A quadcopter's nose camera needs an upright mount between two horizontal plates. The datum is the centre of the space, x across and z up.

- The plates' facing surfaces are at z = ±18.75. Each plate is 1.5 mm thick.
- Each has two slots centred at x = ±12.75, 1.6 mm wide and 11.6 mm long for a 1.5 mm tongue.
- Posts 5 mm across stand at x = ±25.5, leaving 46 mm between them.
- The camera is a 32 mm board behind the mount, with M2 holes on a square of 26 to 31 mm. Its lens holder, up to 18 mm square, points forward through the mount. The tip of a third horizontal plate, at z = -8.75 to -7.25, leaves the camera 5.5 mm of depth behind the mount.
- The mount goes in from above before the upper plate is screwed down, and must not rattle under rotor vibration.
- No extra fasteners to the plates.
- Outdoor use; 5,000 a year.

With slots above and below, the mount can be one flat piece trapped by its neighbours. It is routed from 1.5 mm carbon fibre laminate (stock name phenolic laminate), 45 mm wide to leave 0.5 mm beside each post.

- **Tabs:** four, 11.5 mm wide and 2 mm high, with 0.4 mm chamfers that lead them into the slots. Round reliefs of 1 mm radius beside them let the shoulders seat.
- **Rattle:** the slots alone would leave play. Between the tabs each edge stands 0.05 mm proud, so the two plates spring slightly and clamp the mount. A routing error of 0.1 mm would undo this, so the height over these edges is to be held to 37.6 ±0.05 mm and the posts' length to 37.5 ±0.03 mm.
- **Lens opening:** 22 mm wide and 30 mm high with round ends, which clears the corners of an 18 mm square holder. Ears 8 mm high widen it to 35 mm across the middle, with room for lugs at the holder's sides.
- **Camera holes:** four diagonal slots 2.5 mm wide cover every hole square from 26 to 31 mm. Carbon fibre conducts, and a board screwed flat against it can short. So four nylon washers, one on each screw between board and mount, hold the board off. They are at least 1 mm thick, and thicker than any part or solder joint that faces the mount. They take their share of the 5.5 mm in front of the third plate's tip: with 1 mm washers and a 1.6 mm board, 2.9 mm is left there for the parts and solder joints on the board's back. A camera that needs more there does not fit.

The part in OpenSCAD (millimetres):

```openscad
// Camera plate, drawn lying flat: x is across, y is up (the brief's z), and z runs forward from the rear face.

$fn = 96;

SHEET = 1.5;
ARM_THICK = 4;
SPACER_LENGTH = 6;
SHORT_POST = 26;
LONG_POST = SPACER_LENGTH + ARM_THICK + SHEET + SHORT_POST;
CAMERA_WIDTH = 45;
CAMERA_HEIGHT = LONG_POST;
CAMERA_NIP = 0.05;  // each edge stands proud between its tabs, where the upper and lower plates spring and clamp it
LENS_OPENING = [30, 22];
LENS_EARS = [35, 8];
CAMERA_SCREWS = [26, 31];  // least and greatest square of its M2 screws; nylon washers on them keep the board off the carbon fibre
CAMERA_SLOT = 2.5;
TAB_X = 12.75;
TAB_WIDTH = 11.5;
TAB_HEIGHT = 2;
TAB_LEAD_IN = 0.4;
TAB_RELIEF_R = 1;  // lets the shoulder seat beside a routed corner

near = CAMERA_SCREWS[0] / 2;
far = CAMERA_SCREWS[1] / 2;
eps = 0.01;

module slot(size) {
    hull()
        for (side = [-1, 1])
            translate([side * (size[0] - size[1]) / 2, 0])
                circle(d = size[1]);
}

module tab() {
    hull() {
        square([TAB_WIDTH, 2 * (TAB_HEIGHT - TAB_LEAD_IN)], center = true);
        square([TAB_WIDTH - 2 * TAB_LEAD_IN, 2 * TAB_HEIGHT], center = true);
    }
}

module outline() {
    difference() {
        union() {
            square([CAMERA_WIDTH, CAMERA_HEIGHT], center = true);
            square([2 * (TAB_X - TAB_RELIEF_R) - TAB_WIDTH, CAMERA_HEIGHT + 2 * CAMERA_NIP], center = true);
            for (x = [-TAB_X, TAB_X], y = [-CAMERA_HEIGHT / 2, CAMERA_HEIGHT / 2])
                translate([x, y])
                    tab();
        }
        for (x = [-TAB_X, TAB_X], y = [-CAMERA_HEIGHT / 2, CAMERA_HEIGHT / 2], side = [-1, 1])
            translate([x + side * (TAB_WIDTH / 2 + TAB_RELIEF_R), y])
                circle(TAB_RELIEF_R);
    }
}

module openings() {
    rotate(90)
        slot(LENS_OPENING);
    slot(LENS_EARS);
    for (angle = [0 : 90 : 270])
        rotate(angle)
            hull()
                for (p = [near, far])
                    translate([p, p])
                        circle(d = CAMERA_SLOT);
}

difference() {
    linear_extrude(SHEET)
        outline();
    translate([0, 0, -eps])
        linear_extrude(SHEET + 2 * eps)
            openings();
}
```
